Inside the refrigerator, four uprights carry five shelves, two uprights on each side wall. Please design one upright that fits all four places.

Heights are from the liner's floor; the ceiling is at 1,595 mm. The liner is 508 mm wide, and locker boxes 481 mm wide slide in between the uprights. The rear uprights are centred 20 mm ahead of a step in the liner.

Shelves hang on hooked clips, 9.4 mm wide, whose hooks are 6.2 mm high. The clips bear on the upright at 155.5 mm and every 310 mm above. Wall screws come at 20 and 1,570 mm, and the boxes' own screws pass through at 299, 609, 919 and 1,229 mm. Each screw runs in a spacer 7.1 mm across.

A rear clip brings up to 110 N, and a rear upright about 510 N in all. The air is cold and damp, and staff wipe the surfaces. 4,000 a year.

There are only 13.5 mm between liner and locker box, so the upright must be shallow yet stiff. A channel folded from 1 mm DC01 sheet, 22 mm wide and 12 mm deep, does it. Its open side faces the wall, and 1.5 mm remains for the box to slide past. Turret punching suits the row of equal slots, and powder coating protects the steel from damp.

The 50 slots are 31 mm apart, a tenth of the shelf spacing, so every tenth one takes a shelf's clip. Each is 10 mm wide for the 9.4 mm clip, and 8 mm high so that the 6.2 mm hook enters level. A clip presses on the slot's edge with 110 / (9.4 x 1) = 12 MPa.

Six 7.1 mm holes take the spacers, which keep the screws from crushing the channel. About 8 mm of metal is left between each hole and the nearest slot.

The length of 1,574 mm puts the end holes 12 mm from the ends.

CAD program (CadQuery, mm):

```python
"""Pilaster: the upright, with its origin in the middle of the slotted face, Y up and Z toward the wall.

SHELF_Z and the heights worked out from it count from the room's floor, 148 mm below the liner's floor.
"""

import cadquery as cq

STIFF = 1.0
SHELF_Z = 308
SHELF_PITCH = 310
ROD_D = 6
PILASTER_W = 22
PILASTER_D = 12
PILASTER_L = 1574
SLOTS, SLOT_PITCH, SLOT_W, SLOT_H = 50, SHELF_PITCH / 10, 10, 8
SPACER = (7.1, 4.9)  # in the pilaster at each screw: outside, bore
CLIP_T = 1.5
Z_PILASTER = SHELF_Z - ROD_D / 2 - CLIP_T + SLOT_H / 2 + 20.5 * SLOT_PITCH
LOCKER_FIXINGS = [Z_PILASTER + k * SLOT_PITCH for k in (-16, -6, 4, 14)]
PILASTER_FIXINGS = [Z_PILASTER + k * SLOT_PITCH for k in (-25, 25)]

channel = (
    cq.Workplane("XY")
    .box(PILASTER_W, PILASTER_L, PILASTER_D, centered=(True, True, False))
    .edges("|Y and <Z")
    .fillet(2 * STIFF)
)
inside = (
    cq.Workplane("XY", origin=(0, 0, STIFF))
    .box(PILASTER_W - 2 * STIFF, PILASTER_L, PILASTER_D - STIFF, centered=(True, True, False))
    .edges("|Y and <Z")
    .fillet(STIFF)
)
slots = (
    cq.Workplane("XY")
    .rarray(1, SLOT_PITCH, 1, SLOTS)
    .rect(SLOT_W, SLOT_H)
    .extrude(2.5, both=True)
)
holes = (
    cq.Workplane("XY")
    .pushPoints([(0, z - Z_PILASTER) for z in PILASTER_FIXINGS + LOCKER_FIXINGS])
    .circle(SPACER[0] / 2)
    .extrude(5, both=True)
)

result = channel.cut(inside).cut(slots).cut(holes)
```
